Each spoke of a robot's wheel plugs into the hub, and something has to keep it from pulling out. It must release with one screwdriver from the wheel's outboard side, so that a single spoke can be changed. We build 160 a year.

Measure outward from the wheel's axis, and sideways from the spoke's middle. The spoke has a flat outboard edge at 15 mm sideways, 7 mm wide, with a pilot hole for a 2.2 × 6.5 mm screw at 38 mm. The hub is 52 mm in diameter and its outboard face is at 21 mm sideways; stay inside that face. Next to the spoke the hub has a bridge, from 20 to 24.7 mm outward, that ends 17.8 mm sideways. A 2.2 mm wide channel runs under and past it, with its floor at 16 mm.

Allow for 20 N pulling the spoke outward; half the 3 kg robot's weight hung on it is 15 N.

The key slides in from outboard, catches the hub's bridge from below, and is screwed to the spoke. One screw then frees it.

A fin 2 mm thick fits the 2.2 mm channel. Its hook is 3.8 mm deep and reaches 3 mm sideways, 2.8 mm of it under the bridge. Above the hub the key widens to 7 mm, the width of the spoke's flat, and tapers to 1.7 mm at its top. The screw's head sits in a 4.5 mm counterbore over 1.7 mm of material, which leaves 4.8 mm of its thread for the spoke.

The weakest section is the fin's neck beside the bridge, 3 × 2 mm. With 20 N acting about 3 mm off its middle, bending and tension add up to 20 + 3 = 23 MPa. PETG bears that along its layers but not safely across them. The key is therefore printed on the face that meets the spoke, so that the pull runs along the layers.

The part in CadQuery (millimetres):

```python
"""Spoke key. Screwed to the spoke's outboard edge; its fin hooks under a bridge of the hub."""

import cadquery as cq

PUSH = 0.2
CLEAR = {2: 2.2, 2.2: 2.4, 2.5: 2.9, 2.9: 3.2, 3: 3.4, 4: 4.4}
SLEEVE_W, SLEEVE_T, SLEEVE_CORNER = 30, 12, 2.5
TENON_FOOT = 16
WEDGE_W, WEDGE_T, WEDGE_TOP, WEDGE_SCREW, FIN_T = SLEEVE_T - 2 * SLEEVE_CORNER, 1.7, 42, 38, 2
HOOK_X, HOOK_H = 18, 4
HUB_D = 52
HUB_W = 42


inner, outer, rim, hook = SLEEVE_W / 2, HUB_W / 2, HUB_D / 2, TENON_FOOT + HOOK_H
wedge = (
    cq.Workplane("XZ")
    .polyline([(inner, rim), (outer, rim), (outer, rim + 2), (inner + WEDGE_T, WEDGE_TOP), (inner, WEDGE_TOP)])
    .close()
    .extrude(WEDGE_W / 2, both=True)
)
fin = (
    cq.Workplane("XZ")
    .polyline([(inner, TENON_FOOT + PUSH), (outer, TENON_FOOT + PUSH), (outer, rim), (HOOK_X, rim), (HOOK_X, hook),
               (inner + 0.5, hook), (inner, hook - 0.5)])
    .close()
    .extrude(FIN_T / 2, both=True)
)
key = (
    wedge.union(fin)
    .copyWorkplane(cq.Workplane("YZ", origin=(outer, 0, 0)))
    .pushPoints([(0, WEDGE_SCREW)])
    .cboreHole(CLEAR[2.2], 4.5, outer - inner - WEDGE_T, outer - inner)
)

result = key
```
